A 3 mm thick plate slides into a spotlight's frame slot, 6 to 9 mm deep, and a spring along each of its two long edges must press it against the slot's lip. Each spring is held by two 3 mm rivets, at 0 and 23 mm; the plate's leading end is 159.5 mm from the first rivet, on the side away from the second. A strip 15.9 mm wide is free between the plate's edge and its beam opening. The pair must press with at least 31 N in the deepest slot, yet let the plate go in by hand. Make 3,000 a year, for use in warm air near a lamp.

The spring has 3 to 6 mm of height to work in, so its crest must stand higher than that when free. I let it rise 8 mm, plus its own thickness, which leaves 2.6 mm of squeeze in the deepest slot and 5.6 in the shallowest.

Hardened strip of 0.6 x 11.5 mm fits the free width and is formed with three easy bends of 4 mm inside radius, then blackened. I estimate 33 N from the pair in a 9 mm slot and 105 N in a 6 mm one. The margin over 31 N is thin, so it needs a test.

The end that enters first is a ramp of 8 mm in 84, about 5°, so the slot's lip presses the spring down gradually. Its tip isn't fixed and slides along the plate as the spring flattens. The other end lies flat for 40 mm under both rivets, in 3.2 mm holes.

The model, in CadQuery:

```python
"""Plate spring, lying on the plate's face at z = 0. The brief's first rivet is at x = 49.5, and the plate's leading end is toward -x."""

import math

import cadquery as cq

spring_w, spring_t, spring_r, spring_rise = 11.5, 0.6, 4, 8
spring_tip, spring_crest, spring_heel, spring_end = -86, (-2, 6), 38, 78
rivet_xs = (49.5, 72.5)
rivet_hole = 3.2


def folded(plane, corners, t, r):
    """The section of a folded sheet, from the corners of its middle line."""
    normals = []
    for (x0, y0), (x1, y1) in zip(corners, corners[1:]):
        length = math.hypot(x1 - x0, y1 - y0)
        normals.append(((y0 - y1) / length, (x1 - x0) / length))

    def beside(point, normal, d):
        return point[0] + d * normal[0], point[1] + d * normal[1]

    left, right = [], []
    for corner, a, b in zip(corners[1:-1], normals, normals[1:]):
        total = (a[0] + b[0], a[1] + b[1])
        size = math.hypot(*total)
        middle = (total[0] / size, total[1] / size)
        # positive where the sheet bends to the left
        bend = math.copysign(r + t / 2, a[0] * b[1] - a[1] * b[0])
        centre = beside(corner, middle, 2 * bend / size)
        left.append([beside(centre, n, t / 2 - bend) for n in (a, middle, b)])
        right.append([beside(centre, n, -t / 2 - bend) for n in (b, middle, a)])

    section = cq.Workplane(plane).moveTo(*beside(corners[0], normals[0], t / 2))
    for start, middle, end in left:
        section = section.lineTo(*start).threePointArc(middle, end)
    section = section.lineTo(*beside(corners[-1], normals[-1], t / 2))
    section = section.lineTo(*beside(corners[-1], normals[-1], -t / 2))
    for start, middle, end in reversed(right):
        section = section.lineTo(*start).threePointArc(middle, end)
    return section.lineTo(*beside(corners[0], normals[0], -t / 2)).close()


low, high = spring_t / 2, spring_t / 2 + spring_rise
corners = [(spring_end, low), (spring_heel, low), (spring_crest[1], high), (spring_crest[0], high), (spring_tip, low)]
rivet_holes = (
    cq.Workplane("XY", origin=(0, 0, -spring_t))
    .pushPoints([(x, 0) for x in rivet_xs])
    .circle(rivet_hole / 2)
    .extrude(3 * spring_t)
)
spring = (
    folded("XZ", corners, spring_t, spring_r)
    .extrude(spring_w / 2, both=True)
    .cut(rivet_holes)
)

result = spring
```
